This deck carries three roller pumps above a stainer's electronics and must lead spills away. In mm: x back from a vertical panel, y from the centre, z from the deck's top.
- Panel: M3 screws at y ±162, z 10; M6 hose fittings at y −132, −41 and 50, z 10.
- Rear support: tabs under the deck, M3 at (88, −125) and (88, 67).
- Motors below at x 48, y −108, −17 and 74: boss 12, M3 screws at x ±15.5.
- From each motor: posts at (−34, 6), (40, 19.9) and (−6.9, 43.4); dial with a 7 mm bush at (−30, 46).
- Other posts: (49, 145), (26, 145), (98, −66), (98, 116). All posts press into 4.2 holes.
- Button, 16 thread: (74, −152).
- A drip pan opens behind x 105.
- Loads: 17 N springs between posts, 25 N by hand.
- Methanol, water; 1,000 a year.

The deck is both a base plate and a gutter, so it is a shallow tray bent from one 2 mm sheet of 5052, which bends well at a radius of one thickness. Laser cutting places every post and motor hole in one operation. All the posts stand on it, so the springs' forces close within this one sheet.

The front turns up 17 mm and is screwed to the panel. The sides turn up 8 mm. The back turns down to 11 mm below the deck's top, and its edge hangs between x 106 and 108, over the pan. Liquid can leave over the whole rear edge.

Holes for the hose fittings start 6.6 mm above the deck, clear of the 2 mm bend. Clinch nuts for the panel screws sit in the same flange. Eleven engraved ticks surround each dial.

The corners are cut out so that the bends don't meet. They then have to be sealed, which is the price of a tray without welds. The 5 mm gaps reach down to the deck's floor, so if they stayed open, even a small spill that runs into a corner could drip towards the electronics at the front, or 2 mm short of the pan at the back. Neutral silicone sealant, which doesn't corrode aluminium and withstands splashes of methanol, therefore fills all four corners up to the height of the side rims. It is applied to the degreased tray against a backing of tape, and cures before the deck is fitted. At the front it ends flush with the flange, which must lie flat on the panel. At the back it carries the side rims on to x 108, 3 mm past the pan's edge, and ends flush with the lip, so that the pan can still be lifted out.

The part in FreeCAD (millimetres):

```python
"""Pump deck. A tray with a rim at the front and sides. What is spilt on it runs over its rear lip into the drip pan.

The brief's datum lies at x = 204 (the panel's back face), y = 0 and z = 160 (the deck's top)."""

import math
import FreeCAD as App
import Part
from FreeCAD import Vector


def polar(r, angle):
    return Vector(r * math.cos(math.radians(angle)), r * math.sin(math.radians(angle)), 0)


BUTTON_D = 16
T = 2
PANEL_X = 202
DECK = 160
WELL_FRONT = 304
DECK_BACK = 312
DECK_HALF = 175
DECK_RIM = 8
DECK_SCREWS, WALL_SCREWS = [(-162, 170), (162, 170)], [(WELL_FRONT - 12, y) for y in (-125, 67)]
CLINCH_HOLE, POST_D, CLEAR = {3: 4.2, 4: 5.4}, {3: 4.2, 4: 7.1}, {3: 3.4, 4: 4.5}
MOTOR_HOLES = (-15.5, 15.5)
MOTOR_BOSS = 12
PUMP_X, PUMP_YS = 252, (-108, -17, 74)
TUBE_Z = 170
ROLLER_D = 10
ROLLER_CIRCLE = 18
RACE_R = ROLLER_CIRCLE + ROLLER_D / 2 + 1.1  # radius of the arc that the rollers press the hose against
ARM_FLANGE = 11
ARM_OPENS = 11.5
PIVOT = (-34, 6)
HANDLE_Y = 22
SPRING_X = 36
ARM_STOPS = [(PUMP_X + SPRING_X + 4, y + HANDLE_Y - POST_D[3] / 2) for y in PUMP_YS]
OPEN_STOP = Vector(*PIVOT, 0) + App.Rotation(Vector(0, 0, 1), ARM_OPENS).multVec(
    Vector(0, RACE_R + ARM_FLANGE + POST_D[3] / 2, 0) - Vector(*PIVOT, 0))
OPEN_STOPS = [(PUMP_X + OPEN_STOP.x, y + OPEN_STOP.y) for y in PUMP_YS]
NIPPLE_Y = -24
RELEASE_AT = (253, 145)
STOP_R = 23
KNOB_STOP = (RELEASE_AT[0] - STOP_R, RELEASE_AT[1])
PIVOTS = [(PUMP_X + PIVOT[0], y + PIVOT[1]) for y in PUMP_YS] + [RELEASE_AT]
BAR_X = 302
GUIDES = [(BAR_X, -66), (BAR_X, 116)]
PRIME_AT = (278, -152)
POT_X, POT_YS, POT_BUSH = 222, [y + 46 for y in PUMP_YS], 7
TICKS = [[Vector(POT_X, y, DECK) + polar(r, 27 * n) for r in (7.5, 10)] for y in POT_YS for n in range(-5, 6)]


def panel_holes(points, d):
    return [Part.makeCylinder(d / 2, T, Vector(PANEL_X + T, y, z), Vector(1, 0, 0)) for y, z in points]


def deck_holes(points, d):
    return [Part.makeCylinder(d / 2, T, Vector(x, y, DECK - T)) for x, y in points]


def engrave(lines):
    r = 0.15 / 2
    slots = []
    for start, end in lines:
        along = (end - start).normalize() * r
        across = Vector(-along.y, along.x, 0)
        outline = Part.Wire([
            Part.LineSegment(start + across, end + across).toShape(),
            Part.Arc(end + across, end + along, end - across).toShape(),
            Part.LineSegment(end - across, start - across).toShape(),
            Part.Arc(start - across, start - along, start + across).toShape(),
        ])
        slots.append(Part.Face(outline).extrude(Vector(0, 0, -0.3)))
    return slots


def folded(path, width, t=T):
    """A strip of sheet along the middle line path, bent at an inside radius of one thickness."""
    axis = Vector(width).normalize()
    normals = [axis.cross(b - a).normalize() for a, b in zip(path, path[1:])]
    mitres = [(a + b) * (t / 2 / (1 + a.dot(b))) for a, b in zip(normals[:1] + normals, normals + normals[-1:])]
    right, left = [[point + mitre * side for point, mitre in zip(path, mitres)] for side in (-1, 1)]
    outline = right + left[::-1]
    strip = Part.Face(Part.makePolygon(outline + outline[:1])).extrude(width)
    for a, b, *bend in zip(normals, normals[1:], left[1:], right[1:]):
        for corner, r in zip(bend if a.cross(b).dot(axis) > 0 else bend[::-1], (t, 2 * t)):
            middle = corner + width * 0.5
            strip = strip.makeFillet(r, [e for e in strip.Edges if (e.CenterOfMass - middle).Length < 0.001])
    return strip


PUMPS = [(PUMP_X, y) for y in PUMP_YS]
NIPPLES = [(y + NIPPLE_Y, TUBE_Z) for y in PUMP_YS]
POTS = [(POT_X, y) for y in POT_YS]

top, front, back, side = DECK - T / 2, PANEL_X + 1.5 * T, DECK_BACK - T / 2, DECK_HALF - T / 2
deck = folded(
    [Vector(x, DECK_HALF - 5, z) for x, z in [(front, DECK + 17), (front, top), (back, top), (back, DECK - 11)]],
    Vector(0, -(2 * DECK_HALF - 10), 0))
sides = folded(
    [Vector(front + 4, y, z) for y, z in [(-side, DECK + DECK_RIM), (-side, top), (side, top), (side, DECK + DECK_RIM)]],
    Vector(back - front - 8, 0, 0))
tray = deck.fuse(sides).removeSplitter()  # silicone sealant fills the four open corners, up to the side rims

cuts = panel_holes(DECK_SCREWS, CLINCH_HOLE[3])
cuts += panel_holes(NIPPLES, 6.8)
cuts += deck_holes(PUMPS, MOTOR_BOSS + 0.2)
cuts += deck_holes([(PUMP_X + dx, y) for y in PUMP_YS for dx in MOTOR_HOLES] + WALL_SCREWS, CLEAR[3])
cuts += deck_holes(PIVOTS + ARM_STOPS + OPEN_STOPS + GUIDES + [KNOB_STOP], POST_D[3])
cuts += deck_holes(POTS, POT_BUSH + 0.2)
cuts += engrave(TICKS)  # the divisions of the volume dials
cuts += deck_holes([PRIME_AT], BUTTON_D + 0.3)

result = tray.cut(cuts)
Part.show(result)
```
